- Shields the hoses on both sides of a demolition robot's arm from rubble that slides along its back.
- Datum: the arm's rear pin; y along the arm, z up, x from the middle.
- The arm is 184 mm wide. Its back is a ridge at z = 156 that falls 30° to each side.
- Each side wall has two M8 threads, at (y, z) = (703, 60) and (721, 45).
- A 19 mm hose passes on each side at x = 142, z = 99, and must stay free. Cover to at least x = 160.
- Below it, a 14 mm hose on each side leaves its clamp at (x, y, z) = (124, 641, 56), along the arm, and must stay free too.
- Knocks from falling concrete; vibration from a breaker.
- 200 a year.

One plate across the arm protects both sides, and needs no holes in the ridge. It is laser-cut from 6 mm S355 and bent, 345 mm wide, so it covers to x = 172. It leans 40° toward the tool, so it stands upright when the arm points 40° up.

Its lower edge is cut to a shallow V that follows the ridged back about 3 mm clear, so the paint isn't rubbed through. Two legs, 22 mm wide, reach down beside the arm. They end at x = 131, which leaves only about 1.5 mm to the 19 mm hoses, to be checked on the first machine.

The legs end at z = 66, to keep the 14 mm hoses free. Each hose leaves its clamp with its top at z = 63, so it passes 3 mm below the foot; legs 8 mm longer would stand 3 mm in its way. The tabs are cut off in line with the legs, with 12 mm left from the screws' centres to the edge.

At the foot of each leg a tab is bent round to lie flat on the arm's wall, where two M8 screws hold it. Two screws a side also stop the plate from tipping when it is struck. The legs stand 17 mm off the wall to make room for the bends.

The legs alone would be too weak for the knocks. Just above its tab each is 22 x 6 mm, a section modulus of 132 mm³. At 355 MPa the two would yield under 0.7 kN on the middle of the plate, 133 mm higher up. A 5 kg lump that drops 0.5 m square onto it would bend them by about 10°. So a 6 mm gusset stands in line with each tab, welded to the tab's top edge over 50 mm and to the plate's front over 65 mm, and ground flush toward the arm. That gives 2500 mm³ a side, and the two yield only at 13 kN.

Next to give is the plate itself, which bends between the gussets from about 4 kN on its middle. The screws, 153 mm below that and 23 mm apart, then carry 13 kN each; an M8 of class 8.8 shears at 17.6 kN. But the plate resists up to 5.9 kN as it bends further, and the screws shear at 5.4 kN. A knock that falls on one side alone shears that side's two screws at 2.7 kN. Whether the screws stand the 5 kg lump, on the middle and on one side, is to be tried on the first plate.

CAD program (build123d, mm):

```python
"""Cross plate. Straddles the arm's back and shields the hoses beside it.

The origin lies in the plate's front face, on the ridge at the brief's (y, z) = (752, 156); z runs up the plate, which leans 40 degrees toward the tool.
"""

from math import acos, atan2, cos, degrees, radians, sin, tan
from build123d import *

CLEAR = {3: 3.4, 4: 4.5, 5: 5.5, 6: 6.6, 8: 9, 10: 11, 12: 13.5, 16: 17.5}
ARM2_W = 184
ARM2_PITCH = 30
CROSS_PLATE_AT = (752, 156)
CROSS_PLATE_LEAN = 40
CROSS_PLATE_SIZE = (345, 88)
CROSS_PLATE_T = 6
CROSS_PLATE_SCREWS = [(703, 60), (721, 45)]
HIGH = (Align.CENTER, Align.CENTER, Align.MAX)
PX = (1, 0, 0)
PY = (0, 1, 0)
PZ = (0, 0, 1)
SIDES = (1, -1)


def turned(point, angle, start=(0, 0)):
    """A pair turned by angle and carried to start."""
    c, s = cos(radians(angle)), sin(radians(angle))
    return start[0] + point[0] * c - point[1] * s, start[1] + point[0] * s + point[1] * c


def heading(a, b):
    return degrees(atan2(b[1] - a[1], b[0] - a[0]))


def spot(point, way=PZ):
    """A place whose z points along way."""
    return Plane(point, x_dir=PY if abs(Vector(way).X) > 0.9 else Vector(PX).project_to_plane(Plane((0, 0, 0), z_dir=way)), z_dir=way).location


def outline(*corners):
    """A flat face through corners (u, v), or (u, v, radius) where they are rounded."""
    points, runs = [Vector(*c[:2]) for c in corners], []
    for k, corner in enumerate(corners):
        here = points[k]
        back, on = (points[k - 1] - here).normalized(), (points[(k + 1) % len(points)] - here).normalized()
        if len(corner) == 2:
            runs.append([here])
            continue
        half = acos(back.dot(on)) / 2
        leg, sag = corner[2] / tan(half), corner[2] / sin(half) - corner[2]
        runs.append([here + back * leg, here + (back + on).normalized() * sag, here + on * leg])
    return closed(runs)


def closed(runs):
    """The face inside corner points and three-point arcs, joined by straight lines."""
    edges = []
    for run, following in zip(runs, runs[1:] + runs[:1]):
        if len(run) == 3:
            edges.append(Edge.make_three_point_arc(*run))
        if (run[-1] - following[0]).length > 1e-5:
            edges.append(Edge.make_line(run[-1], following[0]))
    face = Face(Wire(edges))
    return face if face.normal_at().Z > 0 else -face


def strip(path, thickness, radius):
    """The section of a bent sheet. One face follows path, and the metal lies to its left; a corner (u, v, r) has its own inside radius."""
    ways = [heading(a, b) for a, b in zip(path, path[1:])]
    near, far = [path[0]], [turned((0, thickness), ways[0], path[0])]
    for corner, before, after in zip(path[1:], ways, ways[1:]):
        bend, r = (after - before + 180) % 360 - 180, (*corner, radius)[2]
        near.append((*corner[:2], r + thickness * (bend > 0)))
        far.append((*turned((0, thickness / cos(radians(bend / 2))), before + bend / 2, corner), r + thickness * (bend < 0)))
    return outline(*near, path[-1], turned((0, thickness), ways[-1], path[-1]), *far[::-1])


def mirrored(*half):
    """The corners of an outline that is symmetric about u = 0."""
    return [*half, *[(-c[0], *c[1:]) for c in half[::-1] if c[0]]]


def along(face, y0, y1, mode=Mode.ADD, at=Location()):
    """Extrudes a cross-section (x, z) from y0 to y1."""
    return extrude(at * (Plane.XZ.offset(-y1) * face), y1 - y0, mode=mode)


def across(face, x0, x1, mode=Mode.ADD, at=Location()):
    """Extrudes a side view (y, z) from x0 to x1."""
    return extrude(at * (Plane.YZ.offset(x0) * face), x1 - x0, mode=mode)


def upward(face, z0, z1, mode=Mode.ADD, taper=0):
    """Extrudes a plan (x, y) from z0 to z1."""
    return extrude(Plane.XY.offset(z0) * face, z1 - z0, taper=taper, mode=mode)


def holes(places, diameter, depth):
    """Holes that go down from places."""
    with Locations(*places):
        Cylinder(diameter / 2, depth, align=HIGH, mode=Mode.SUBTRACT)


def cross_holes(pairs, diameter, length=800):
    """Holes right through, along x."""
    holes([spot((length / 2, *pair), PX) for pair in pairs], diameter, length)


(wide, high), half, lean = CROSS_PLATE_SIZE, ARM2_W / 2, cos(radians(CROSS_PLATE_LEAN))
notch, t = half + 17, CROSS_PLATE_T  # its legs stand off by the outside radius of their bends, 15, and 2 more
foot, tab_top = -117, -85  # the legs' feet stay 3 mm above the 14 mm hoses
with BuildPart() as plate:
    along(outline(*mirrored((0, 4), (notch, 4 - notch * tan(radians(ARM2_PITCH)) / lean), (notch, foot), (notch + 22, foot, 8), (notch + 22, 4, 6), (wide / 2, 4, 14), (wide / 2, 4 + high, 14))), -t, 0)
    for s in SIDES:
        path = [(s * notch, 0), (s * (half + t), 0), (s * (half + t), 62)]
        upward(strip(path[::s], t, 1.5 * t), foot, tab_top)
        # A gusset in line with the tab, welded to its top edge and to the plate's front; the leg alone would bend under a knock
        across(outline((0, -64), (10, tab_top), (60, tab_top), (60, tab_top + 8), (8, 1), (0, 1)), *sorted((s * half, s * (half + t))))
    cross_holes([turned((y - CROSS_PLATE_AT[0], z - CROSS_PLATE_AT[1]), CROSS_PLATE_LEAN) for y, z in CROSS_PLATE_SCREWS], CLEAR[8])

result = plate.part
```
